- Shuts a side outlet on a turbine's inlet pipe until the owner fits a bypass pipe there. It must then come out without new machining.
- Datum: the outlet's flat, machined face, with a 50 mm waterway in its middle.
- A steel flange, 18 thick, is screwed down on that face and holds this part. The flange has a 66 mm bore, and on its underside a recess 86 across and 6 deep.
- The flange must still sit flat on the face.
- Pressure: 13 bar in a surge, 20 bar in test.
- Water with fine sand inside, damp air outside. It should be plain to see that the outlet is blanked.
- No movement.
- 20 a year.

The flange already has the screws, so the blank needs none: it is a stepped disc trapped underneath. It is turned from mild steel and painted red, to show against the pipe.

- The rim is 85.6 mm across and 5.8 thick, 0.2 less than the recess is deep. That is room for the paint: on a rim of the full 6 mm, a coat of 0.05 mm on each side holds the flange 0.1 mm off the face. A rim of 5.8 mm is 5.9 painted. The flange then sits flat, and the O-ring keeps 0.5 of its 0.6 mm squeeze.
- The middle is 65.6 mm across and rises through the flange's bore to its outer face. It is hollowed from outside to a 10 mm floor.
- An O-ring of 62 × 3 seals on the flat face, in a groove 2.4 deep and 68 across outside.
- At 20 bar the water pushes with 2.0 × π/4 × 68² = 7.3 kN. The floor bends to about 1.24 × 2.0 × (34 / 10)² = 29 MPa.
- Over the groove the rim is only 3.4 mm thick. Shear there is 7,300 / (π × 65.6 × 3.4) = 10 MPa.

The part in FreeCAD (millimetres):

```python
"""Bypass blank. Clamped under the flange until a bypass pipe is fitted."""

import FreeCAD as App
import Part
from FreeCAD import Vector

ROOT_R = 3
BYPASS_T = 18
BYPASS_BORE = 66
BLANK_D = 86
BLANK_T = 6
BLANK_FLOOR = 10
BYPASS_RING = (62, 3)
SQUEEZED = 0.8


def face_groove(ring):
    """An O-ring's groove, cut up into the metal from z = 0."""
    inner, outer, depth = ring[0] / 2 - 0.3 * ring[1], ring[0] / 2 + ring[1], SQUEEZED * ring[1]
    return Part.makeCylinder(outer, depth).cut(Part.makeCylinder(inner, depth))


rim, cup = BLANK_D / 2 - 0.2, BYPASS_BORE / 2 - 0.2
blank = Part.makeCylinder(rim, BLANK_T - 0.2)  # leaves room for paint in the flange's recess
blank = blank.fuse(Part.makeCylinder(cup, BYPASS_T)).removeSplitter()

hollow = Part.makeCone(cup - 5, cup - 3, BYPASS_T - BLANK_FLOOR, Vector(0, 0, BLANK_FLOOR))
root = [e for e in hollow.Edges if abs(e.CenterOfMass.z - BLANK_FLOOR) < 1e-6]
hollow = hollow.makeFillet(ROOT_R, root)

blank = blank.cut(hollow)
blank = blank.cut(face_groove(BYPASS_RING))

result = blank
Part.show(result)
```
